Pupils change the battery of a small indoor quadcopter between heats. This part carries the cell under the flight board. Sizes in mm from the craft's centre, board underside z = 0, rear +y.

- Cell: 11.5 x 6 x 50, 6 g, slid in lengthwise from the rear by hand. It must stay in at ten times its weight, 0.6 N, in any direction.
- Frame: its undersides at z = −5.4, near y = ±17, can bear on the cell's top.
- Posts: two, 3.7 diameter, at y = ±18.0. They spring 0.3 outward when the board is fitted, and that must stay free.
- Between frame and board there is 0.8 of height at the posts.
- Board underside: soldered joints on the middle line from y = 3.35 rearward; a USB socket 7.5 x 2.5, 5 deep, at y = 11.4; motor sockets beyond x = ±9; two battery leads, 1.4 thick, that go down at x = 6.75, y = 10.2 and at x = 7.5, y = 8.1.
- The table is at z = −16.4.
- 200 a year, without tooling cost.

With no strap to lose, friction has to hold the cell, so the holder is a spring. Its floor lies 5.5 mm below the frame's undersides and the cell is 6 mm thick. The rails give 0.5 mm at roughly 7 N/mm and clamp with about 3.4 N, to be tested. At friction 0.3 on two faces that holds 2 N against 0.6 N.

The rails are 4.2 mm deep at the front of the cradle and 2.2 mm at its rear. They thin to 0.8 mm at the posts to fit under the board. Each eye leaves its post 0.5 mm to spring outward. The rear rail passes 0.13 mm from the nearer battery lead, and just touches its insulation if the holder slides back by those 0.5 mm.

The walls stand 11.8 mm apart. The three floor bars have 35 degree ramps, and the rear one lies 0.2 mm lower to let the cell start. The roof ends at y = 2.8, clear of the soldered joints.

It is printed in PETG with the roof on the bed. The floor bars bridge from wall to wall, without support.

The model, in FreeCAD:

```python
"""Battery holder."""

import math
import FreeCAD as App
import Part
from FreeCAD import Vector

BOARD_PATTERN = 25.5  # standard whoop board pattern, turned 45 degrees
POST_AT = BOARD_PATTERN / math.sqrt(2)
STRUT_H = 4.6
HEAD_D = 3.7
CELL_W, CELL_T = 11.5, 6
CELL_GRIP, CELL_PLAY = 0.5, 0.3  # what the rails give, and the room between the walls
HOLDER_T, RAIL_W = 0.8, 1.3
HOLDER_EYE_D, HOLDER_EYE_OUT = HEAD_D + 0.3, 0.35  # each eye leaves its post 0.5 to spring outward
RAIL_TAPER_FROM, FRONT_RAIL_H, FRONT_RAIL_KNEE = 17.6, 4.2, 10
REAR_RAIL_H = 2.2
CRADLE_W, CRADLE_FRONT, CRADLE_REAR, CRADLE_CORNER_R = 15, -5.3, 4.8, 0.5
CRADLE_WALL = (CRADLE_W - CELL_W - CELL_PLAY) / 2
FLOOR_T, FLOOR_BAR_W, FLOOR_BARS = 1.7, 2.3, 3
FLOOR_RAMP_H, FLOOR_RAMP, MOUTH_DROP, MOUTH_CHAMFER = 0.9, 35, 0.2, 0.6  # a lead-in on each floor bar and wall; the rear bar lies lower
ROOF_BAR_W, ROOF_BAR_PITCH, ROOF_BARS, ROOF_BLEND = 1.3, 3.5, 3, 0.5
ROOF_REAR, ROOF_REAR_BAR_W = 2.8, 0.9  # the roof ends short of the board's soldered joints by the eyes' play
CRADLE_H = HOLDER_T + STRUT_H + CELL_T - CELL_GRIP + FLOOR_T


def loop(post, left, right, bar, eye_d):
    """Two bars that run from the points left and right and close in an eye round a post."""
    sides, feet = [], []
    for grow, radius in ((bar / 2, eye_d / 2 + bar), (-bar / 2, eye_d / 2)):
        across = (right - left).normalize() * grow
        ends, touches = (left - across, right + across), []
        for end, turn in zip(ends, (-1, 1)):
            away = end - post
            swing = math.degrees(math.acos(radius / away.Length))
            touches.append(post + App.Rotation(Vector(0, 0, 1), turn * swing).multVec(away.normalize()) * radius)
        sides.append([Part.LineSegment(ends[0], touches[0]).toShape(),
                      Part.Arc(touches[0], post + Vector(post).normalize() * radius, touches[1]).toShape(),
                      Part.LineSegment(touches[1], ends[1]).toShape()])
        feet.append(ends)
    outer, inner = sides
    left_foot, right_foot = [Part.LineSegment(a, b).toShape() for a, b in zip(*feet)]
    return Part.Face(Part.Wire(outer + [right_foot] + inner[::-1] + [left_foot]))


def prism(points, along):
    """A polygon extruded along a vector."""
    return Part.Face(Part.makePolygon(points + points[:1])).extrude(along)


rail, length = (CRADLE_W - RAIL_W) / 2, CRADLE_REAR - CRADLE_FRONT
roof_length = ROOF_REAR - CRADLE_FRONT
eye, end, inside = POST_AT + HOLDER_EYE_OUT, POST_AT + 2 * HEAD_D, CRADLE_W / 2 - CRADLE_WALL
loops = [loop(Vector(0, eye, 0), Vector(-rail, CRADLE_REAR, 0), Vector(rail, CRADLE_REAR, 0), RAIL_W, HOLDER_EYE_D),
         loop(Vector(0, -eye, 0), Vector(rail, CRADLE_FRONT, 0), Vector(-rail, CRADLE_FRONT, 0), RAIL_W, HOLDER_EYE_D)]
side = prism([Vector(-CRADLE_W, y, z) for y, z in (
    (-end, 0), (-end, -HOLDER_T), (-RAIL_TAPER_FROM, -HOLDER_T), (-FRONT_RAIL_KNEE, -FRONT_RAIL_H), (CRADLE_FRONT, -FRONT_RAIL_H),
    (CRADLE_REAR, -REAR_RAIL_H), (RAIL_TAPER_FROM, -HOLDER_T), (end, -HOLDER_T), (end, 0))], Vector(2 * CRADLE_W, 0, 0))
rails = [face.extrude(Vector(0, 0, -FRONT_RAIL_H)).common(side) for face in loops]

roof = Part.makeBox(CRADLE_W, roof_length, HOLDER_T, Vector(-CRADLE_W / 2, CRADLE_FRONT, -HOLDER_T))
bars = [(k - (ROOF_BARS - 1) / 2) * ROOF_BAR_PITCH for k in range(ROOF_BARS)]
lefts = [-inside] + [x + ROOF_BAR_W / 2 for x in bars]
rights = [x - ROOF_BAR_W / 2 for x in bars] + [inside]
for left, right in zip(lefts, rights):
    window = Part.makeBox(right - left, roof_length - ROOF_BAR_W - ROOF_REAR_BAR_W, HOLDER_T,
                          Vector(left, CRADLE_FRONT + ROOF_BAR_W, -HOLDER_T))
    uprights = [e for e in window.Edges if abs(e.CenterOfMass.z + HOLDER_T / 2) < 0.01]
    roof = roof.cut(window.makeFillet(ROOF_BLEND, uprights))

wall = prism([Vector(x, y, 0) for x, y in (
    (inside, CRADLE_FRONT), (CRADLE_W / 2, CRADLE_FRONT), (CRADLE_W / 2, CRADLE_REAR),
    (inside + MOUTH_CHAMFER / 2, CRADLE_REAR), (inside, CRADLE_REAR - MOUTH_CHAMFER))], Vector(0, 0, -CRADLE_H))
walls = [wall, wall.mirror(Vector(0, 0, 0), Vector(1, 0, 0))]

floor = []
for k in range(FLOOR_BARS):
    rear, top = CRADLE_REAR - k * (length - FLOOR_BAR_W) / (FLOOR_BARS - 1), FLOOR_T - (0 if k else MOUTH_DROP)
    floor.append(prism([Vector(-CRADLE_W / 2, y, z - CRADLE_H) for y, z in (
        (rear - FLOOR_BAR_W, 0), (rear, 0), (rear, top - FLOOR_RAMP_H),
        (rear - FLOOR_RAMP_H / math.tan(math.radians(FLOOR_RAMP)), top),
        (rear - FLOOR_BAR_W, top))], Vector(CRADLE_W, 0, 0)))

holder = roof.multiFuse(rails + walls + floor).removeSplitter()
corners = [e for e in holder.Edges if e.BoundBox.ZLength > CELL_T and abs(e.CenterOfMass.x) > CRADLE_W / 2 - 0.1]
holder = holder.makeFillet(CRADLE_CORNER_R, corners)

result = holder
Part.show(result)
```
